A bare hand pulls this knob with up to 39 N to unlock a valve and then pushes it sideways with up to 84 N, on a line that may be at 93 °C. It is formed round a brass insert lying on the rod's axis: from the insert's mouth, a 10 mm collar runs 4 mm, then a 14 mm hexagon to 22.5 mm with a 12 mm waist between 9 and 12 mm, and the mouth must stay open to a 10 mm rod. Pipe clamps below limit it to 20 mm from its centre, wet hands and mild cleaners are normal, and the yearly need is 3,000.

A bare hand on a hot line argues against bare metal. Bakelite conducts poorly, does not soften at 93 °C and can be compression moulded straight round the insert, so no joint has to be made later.

A 31 mm ball gives the palm a push surface from any side. It is cut flat 14 mm from its centre, level with the insert's mouth. The hexagon's corners keep at least 2.6 mm of bakelite over them, and the collar has a rim 1.6 mm wide round it on the flat.

For the pull, a band 3 mm wide stands round the middle with 72 small ribs, 32.4 mm across over the ribs. That is 16.2 mm from the centre, inside the 20 mm allowed. The mould parts in the middle of the band, and the ribs run along the rod's axis, so both mould halves draw off them freely.

The model, in CadQuery:

```python
"""Knob. Ball about the origin; the rod enters from +Z."""

from math import cos, radians
import cadquery as cq

EDGE = 0.4  # edge break
ROD_D = 10
KNOB_D, KNOB_FACE = 31, 14
BAND_D, BAND_W, RIBS, RIB_D = 31.6, 3, 72, 0.8
INSERT_HEX, INSERT_L, INSERT_COLLAR = 14, 22.5, 4
WAIST_D, WAIST_W, WAIST_END = 12, 3, 12  # keys the insert in the knob


def make_insert():
    """Closed hexagon insert; its mouth is on z = 0, and the rod's shoulder covers its collar."""
    hexagon = (
        cq.Workplane("XY", origin=(0, 0, INSERT_COLLAR))
        .polygon(6, INSERT_HEX / cos(radians(30)))
        .extrude(INSERT_L - INSERT_COLLAR)
    )
    waist = (
        cq.Workplane("XY", origin=(0, 0, WAIST_END - WAIST_W))
        .circle(INSERT_HEX)
        .circle(WAIST_D / 2)
        .extrude(WAIST_W)
    )
    return (
        cq.Workplane("XY")
        .circle(ROD_D / 2)
        .extrude(INSERT_COLLAR)
        .union(hexagon)
        .edges("%CIRCLE")
        .edges(">Z")
        .fillet(EDGE)
        .cut(waist)
    )


# ribbed band
band = (
    cq.Workplane("XY", origin=(0, 0, -BAND_W / 2))
    .circle(BAND_D / 2)
    .extrude(BAND_W)
    .polarArray(BAND_D / 2, 0, 360, RIBS)
    .circle(RIB_D / 2)
    .extrude(BAND_W)
)

above_face = cq.Workplane("XY", origin=(0, 0, KNOB_FACE)).box(
    KNOB_D, KNOB_D, KNOB_D, centered=(True, True, False)
)
pocket = make_insert().rotate((0, 0, 0), (1, 0, 0), 180).translate((0, 0, KNOB_FACE))

result = (
    band.union(cq.Workplane("XY").sphere(KNOB_D / 2))
    .cut(above_face)
    .cut(pocket)
)
```
